An equipment hatch lies flush in the back of a small aircraft. Its nearest screws are 157 mm behind its front edge, and the wind tries to lift that edge. The part wanted holds the edge down without a tool.

- Datum: the hatch's front edge on the centre line, x forward.
- Hatch and surrounding skin are both 1.6 mm thick, with a 0.25 mm gap between them. They slope down forward by 2°, and fall 1 mm within 20 mm each side of the centre line.
- A ledge under the opening's rim leaves a gap 41 mm wide at the centre for this part.
- The hatch goes in front edge first, tilted by up to 20°.
- Load: 20 N upward at the front edge, at 50 m/s.
- Rain, -15 to 40 °C; opened before every flight.
- 150 a year.

A fixed tongue under the hatch, reaching beneath the skin in front, does the job with nothing to turn or lose.

It is 40 mm wide, to pass the 41 mm gap, and 2 mm thick. It laps the hatch by 30 mm for a broad bond and reaches 9 mm past the edge. With 20 N at its tip, the bending stress at the edge is 20 x 9 x 6 / (40 x 2²) = 6.8 MPa, low for PA12.

Its top follows the skin's curve 0.2 mm below the inner face. That leaves room for adhesive under the hatch and for sliding under the skin. The 8 mm corner radii help it find its way in when the hatch is tilted. Printing gives the curve without a tool.

CAD program (FreeCAD, mm):

```python
"""Hatch tongue. Bonded under the hatch; it reaches under the shell, so that the wind can't lift the front edge.

Drawn where it lies in the aircraft, x forward and z up: on the centre line the top of the hatch's front edge is at x = 1083, z = 110.
"""

import math
import FreeCAD as App
import Part
from FreeCAD import Vector

BODY = [(-25, 96, 94, 66, 9, 3.2), (150, 106, 103, 102, 9, 3.2), (200, 109, 106, 112, 9, 3.2), (300, 113, 111, 126, 5.5, 3), (600, 118, 117, 126, 2.8, 2.8),
        (850, 118, 115, 126, 2.5, 2.5), (1050, 111, 111, 121, 2.3, 2.3), (1170, 101, 106, 110, 2.2, 2.2), (1350, 74, 77, 79, 2.1, 2.1),
        (1480, 50, 53, 52, 2, 2), (1603, 21, 21, 21, 2, 2)]
TAIL_X = BODY[0][0]
BELLY = BODY[4][3]
CONE_X, STATION = 1350, 55
SHELL = 1.6
DRAFT = 1.5
RIM = 0.08
PLAY = 0.2
HATCH = (626, 1083, 81, 22)
HATCH_TONGUE = (30, 9, 40)
SILL_T = 2


def tan(angle):
    return math.tan(math.radians(angle))


def rounded_block(x, y, length, width, height, radius):
    """A block on z = 0, centred on x and y, with rounded upright edges."""
    block = Part.makeBox(length, width, height, Vector(x - length / 2, y - width / 2, 0))
    return block.makeFillet(radius, [e for e in block.Edges if e.BoundBox.ZLength > height / 2])


def body_row(x):
    """Half width, height, depth and fullness at x, on curves that never overshoot the rows."""
    k = min(max(sum(row[0] <= x for row in BODY) - 1, 0), len(BODY) - 2)
    rates = [[(v - u) / (b[0] - a[0]) for u, v in zip(a[1:], b[1:])] for a, b in zip(BODY, BODY[1:])]
    slopes = [rates[0], *([2 * p * q / (p + q) if p * q > 0 else 0 for p, q in zip(a, b)] for a, b in zip(rates, rates[1:])), rates[-1]]
    h = BODY[k + 1][0] - BODY[k][0]
    t = (x - BODY[k][0]) / h
    return [(1 + 2 * t) * (1 - t) ** 2 * a + t * (1 - t) ** 2 * h * p + t * t * (3 - 2 * t) * b + t * t * (t - 1) * h * q
            for a, b, p, q in zip(BODY[k][1:], BODY[k + 1][1:], slopes[k], slopes[k + 1])]


def arch(x, inset=0.0, rim=0.0, count=16):
    """The outline across the back at x, inset under the skin."""
    (w, h, _, n, _), ahead = body_row(x), body_row(x + 1)
    rise = ahead[1] - h
    fine, lean = [], tan(DRAFT) * min((BODY[-1][0] - min(x, BODY[-1][0])) / 200, 1)
    for k in range(401):
        c, s = math.cos(k * math.pi / 400), math.sin(k * math.pi / 400) ** (2 / n) if 0 < k < 400 else 0
        fine.append(complex((w - lean * h * s) * math.copysign(abs(c) ** (2 / n), c), h * s))
    run = [0]
    for a, b in zip(fine, fine[1:]):
        run.append(run[-1] + abs(b - a))
    edge = w - inset * math.hypot(1, ahead[0] - w)
    points = [Vector(x, edge, rim)]
    for k in range(1, count):
        s = run[-1] * k / count
        i = sum(r <= s for r in run) - 1
        way = (fine[i + 1] - fine[i]) / (run[i + 1] - run[i])
        p = fine[i] + way * (s - run[i]) + 1j * way * inset * math.hypot(1, (ahead[0] - w) * way.imag ** 2 + rise * way.real ** 2)
        points.append(Vector(x, p.real, p.imag))
    points.append(Vector(x, -edge, rim))
    curve = Part.BSplineCurve()
    curve.interpolate(Points=points, Parameters=[float(k) for k in range(count + 1)],
                      InitialTangent=Vector(0, -lean, 1), FinalTangent=Vector(0, -lean, -1))
    return curve


def half_wire(curve, past):
    """Half an outline, closed by its chord, or by a line that lies past the chord."""
    a, b = curve.StartPoint, curve.EndPoint
    down = Vector(0, 0, -past)
    corners = [b, b + down, a + down, a] if past else [b, a]
    return Part.Wire([curve.toShape(), *(Part.makeLine(p, q) for p, q in zip(corners, corners[1:]))])


def steps(start, end, count):
    return [start + (end - start) * k / count for k in range(count + 1)]


def hull(inset=0.0, past=0):
    """The upper half of the body as a solid; it runs on by past beyond the parting."""
    wires = [half_wire(arch(x, inset, RIM), past) for x in steps(TAIL_X - STATION, CONE_X + STATION, 27)]
    solid, ruled, closed, max_degree = True, False, False, 8
    return Part.makeLoft(wires, solid, ruled, closed, max_degree)


def roof_patch(inset, thickness, block):
    """A piece of the back's curve."""
    outside, room = hull(inset), hull(inset + thickness, 1)
    return block.common(outside).cut(room)


lap, reach, width = HATCH_TONGUE

result = roof_patch(SHELL + PLAY, SILL_T, rounded_block(HATCH[1] + (reach - lap) / 2, 0, lap + reach, width, 2 * BELLY, 8))
Part.show(result)
```
